A rocking ratchet pawl, 4.6 mm thick with a 7 mm bore, needs a pivot that also ties together the two cheeks beside it. The cheeks are 2.5 mm thick, stand 5 mm apart and have 5.2 mm holes on the pivot's axis; 9 mm is free outside the nearer one. The pawl passes 1 kN into the pivot and must still tip freely by 16° either way after assembly, in grease and road salt, in 8,000 tools a year.

Closing a plain rivet would squeeze the cheeks onto the pawl. A shoulder prevents that: 5 mm long, it holds the cheeks at their proper distance and leaves the pawl 0.4 mm of side play. At 6.7 mm across, it gives the 7 mm bore 0.3 mm of running play.

The ends are 5 mm across and pass through the cheeks. Each is riveted over into a round head, 7.5 mm wide and 1.5 mm high, well inside the free space. The load shears two sections: 1,000 / (2 × 19.6) = 25.5 MPa.

The part is headed from 23MnB4 wire, with the shoulder upset in the middle. The steel is left soft, so the ends form without cracking, and zinc plated.

The model, in FreeCAD:

```python
"""Pawl rivet."""

from math import asin, degrees, pi

import FreeCAD as App
import Part
from FreeCAD import Vector

BAR_T = 5
CHEEK_T = 2.5
STACK = BAR_T + 2 * CHEEK_T
PAWL_BORE = 7
PAWL_PLAY = 0.3
PIN_D, PIN_END_D = PAWL_BORE - PAWL_PLAY, 5  # shouldered pawl rivet
PIN_HEAD_D, PIN_HEAD_H = 7.5, 1.5


def dome(d, h):
    """A round head standing on z = 0."""
    radius = (d * d / 4 + h * h) / (2 * h)
    base_angle = degrees(asin((radius - h) / radius))
    return Part.makeSphere(radius, Vector(0, 0, h - radius), Vector(0, 0, 1), base_angle, 90, 360)


def pin_tail():
    """The length of each end of the pawl rivet that becomes a head."""
    return round(dome(PIN_HEAD_D, PIN_HEAD_H).Volume / (pi * PIN_END_D**2 / 4), 1)


riveted = True

length = STACK if riveted else STACK + 2 * pin_tail()
pin = Part.makeCylinder(PIN_D / 2, BAR_T, Vector(0, 0, -BAR_T / 2))
pin = pin.fuse(Part.makeCylinder(PIN_END_D / 2, length, Vector(0, 0, -length / 2)))
if riveted:
    head = dome(PIN_HEAD_D, PIN_HEAD_H)
    top = head.translated(Vector(0, 0, STACK / 2))
    bottom = head.mirror(Vector(0, 0, 0), Vector(0, 0, 1)).translated(Vector(0, 0, -STACK / 2))
    pin = pin.multiFuse([top, bottom])

result = pin.removeSplitter()
Part.show(result)
```
